- Conductive screen across the front of a server drive carrier. Cooling air, 0.5 l/s, passes through it.
- Datum: centre of its rear face; x rearward, y left, z up; mm.
- It is clamped between a plastic front member and the feet of two rails, whose faces lie at x 0. Screws 2.2 pass at y -22.4 and 19.4, z 0.
- The carrier above slides past along x and ends with a flat metal underside at z 9.2, from x -9 to 0. This part must offer the same underside to the carrier below, at z -7.5.
- Contact at least every 15 mm, 0.3 N or more each.
- Air holes 5 across at most.
- The front member leaves y ±28.7 free, and has six wells in its top for anything that dips: 6.2 wide, pitch 10.2 about y 0, x -10.4 to -8.2, open at z 4.7 into its hollow inside, where parts move. Below, its five ribs, 3.6 wide, pitch 10.2 about y 0, x -10.4 to -1, end at z -7.38 in front and -7.2 at the rear, and carry what lies under them.
- 300,000 a year.

Screen and contact springs can be one strip, so I stamp it from 0.12 mm stainless spring steel 301 in a progressive die.

The wall has 25 hexagonal holes, 3.6 mm across flats at 4 mm pitch. They open 279 mm2, and the 0.4 mm webs are over three times the sheet's thickness, which a punch can leave standing.

From the top of the wall the strip rises forward at 21 degrees to a crest just under z 10, then falls at 38 degrees. The next carrier's underside at 9.2 presses it down by about 0.75 mm. Slits part the crest into five arches at 10.2 mm pitch, and windows at their roots soften them. Their linked tips turn down into the wells, so a passing edge can't catch them. I estimate 0.4 N at the middle arch and 1.1 N at the ends, to be tested.

Below, a 9 mm skirt at z -7.5 gives the lower carrier its contact face. Bends have a 0.6 mm inside radius, five times the thickness.

The part in FreeCAD (millimetres):

```python
"""EMI shield. A perforated wall with five arched fingers on top and a skirt below."""

import FreeCAD as App
import Part
from FreeCAD import Vector
from math import cos, radians, sin, tan

HALF = 7.5
SCREW_NEAR = -22.4
SCREW_FAR = 19.4
BODY_HALF = 6
SHEET, BEND_R, SHIELD_HALF, SHIELD_TOP = 0.12, 0.6, 28.3, 7.6
CREST_X, TAB_X, BACK_SLOPE, FRONT_SLOPE = -6.4, -9.9, 21, 38
TAB_END, SKIRT_X = 6.8, -9  # turned-down tips, and the skirt, level with the drive's base, that the next carrier's fingers touch
FINGERS, FINGER_PITCH, NOTCH_W, NOTCH_X, PANE_W, PANE_XS = 5, 10.2, 4.6, -7.6, 4.9, (-3.8, -1.7)
SLIT_W, SLIT_XS, TAB_SLITS, TAB_SLIT_XS = 0.5, (-7.1, -3.1), (0, 2), (-9.3, -8)
VENT_AF, VENT_R, VENT_PITCH, VENT_COUNT, VENT_Y, SHIELD_HOLE = 3.6, 0.4, 4, 9, -1.5, 2.6
FINGER_YS = [(i - (FINGERS - 1) / 2) * FINGER_PITCH for i in range(FINGERS)]
TAB_YS = [(i - FINGERS / 2) * FINGER_PITCH for i in range(FINGERS + 1)]
SLIT_YS = TAB_YS[1:-1]
VENTS = [(VENT_Y + (i - (VENT_COUNT - 1 - abs(row)) / 2) * VENT_PITCH, row * VENT_PITCH * sin(radians(60))) for row in (-1, 0, 1) for i in range(VENT_COUNT - abs(row))]
CREST_Z = SHIELD_TOP - CREST_X * tan(radians(BACK_SLOPE))
TAB_Z = CREST_Z - (CREST_X - TAB_X) * tan(radians(FRONT_SLOPE))
SHIELD_OUTLINE = [(TAB_X, -HALF), (0, -HALF), (0, SHIELD_TOP), (CREST_X, CREST_Z), (TAB_X, TAB_Z)]


def openings(xs, ys, width):
    """Upright cutters through the arched top, one at each of ys."""
    return [
        Part.makeBox(xs[1] - xs[0], width, CREST_Z - BODY_HALF, Vector(xs[0], y - width / 2, BODY_HALF))
        for y in ys
    ]


# a bent tube of sheet, opened at the front between the tips and the skirt (by the cutter named back)
back = Part.makeBox(SKIRT_X - TAB_X, 2 * SHIELD_HALF, TAB_END + HALF, Vector(TAB_X, -SHIELD_HALF, -HALF))
points = [Vector(x, -SHIELD_HALF, z) for x, z in SHIELD_OUTLINE]
part = Part.Face(Part.makePolygon([*points, points[0]])).extrude(Vector(0, 2 * SHIELD_HALF, 0))
bends = [
    e for e in part.Edges
    if e.BoundBox.YLength > SHIELD_HALF and not (e.CenterOfMass.x < SKIRT_X and e.CenterOfMass.z < 0)
]
part = part.makeFillet(BEND_R + SHEET, bends)
ends = [f for f in part.Faces if f.BoundBox.YLength < SHEET]
part = part.makeThickness(ends, -SHEET, 1e-4).cut(back)

# fingers
part = part.cut(
    openings((TAB_X - 1, NOTCH_X), FINGER_YS, NOTCH_W)
    + openings(PANE_XS, FINGER_YS, PANE_W)
    + openings(SLIT_XS, SLIT_YS, SLIT_W)
    + openings(TAB_SLIT_XS, [SLIT_YS[i] for i in TAB_SLITS], SLIT_W)
)

# vents and screw holes
vent_corner = VENT_AF / 2 / cos(radians(30))
corners = [Vector(0, vent_corner * cos(radians(a)), vent_corner * sin(radians(a))) for a in range(30, 390, 60)]
vent = Part.Face(Part.makePolygon([*corners, corners[0]])).extrude(Vector(-SHEET, 0, 0))
vent = vent.makeFillet(VENT_R, [e for e in vent.Edges if e.BoundBox.XLength > SHEET / 2])
vents = [vent.translated(Vector(0, y, z)) for y, z in VENTS]
screw_holes = [
    Part.makeCylinder(SHIELD_HOLE / 2, SHEET, Vector(-SHEET, y, 0), Vector(1, 0, 0))
    for y in (SCREW_NEAR, SCREW_FAR)
]

result = part.cut(vents + screw_holes)
Part.show(result)
```
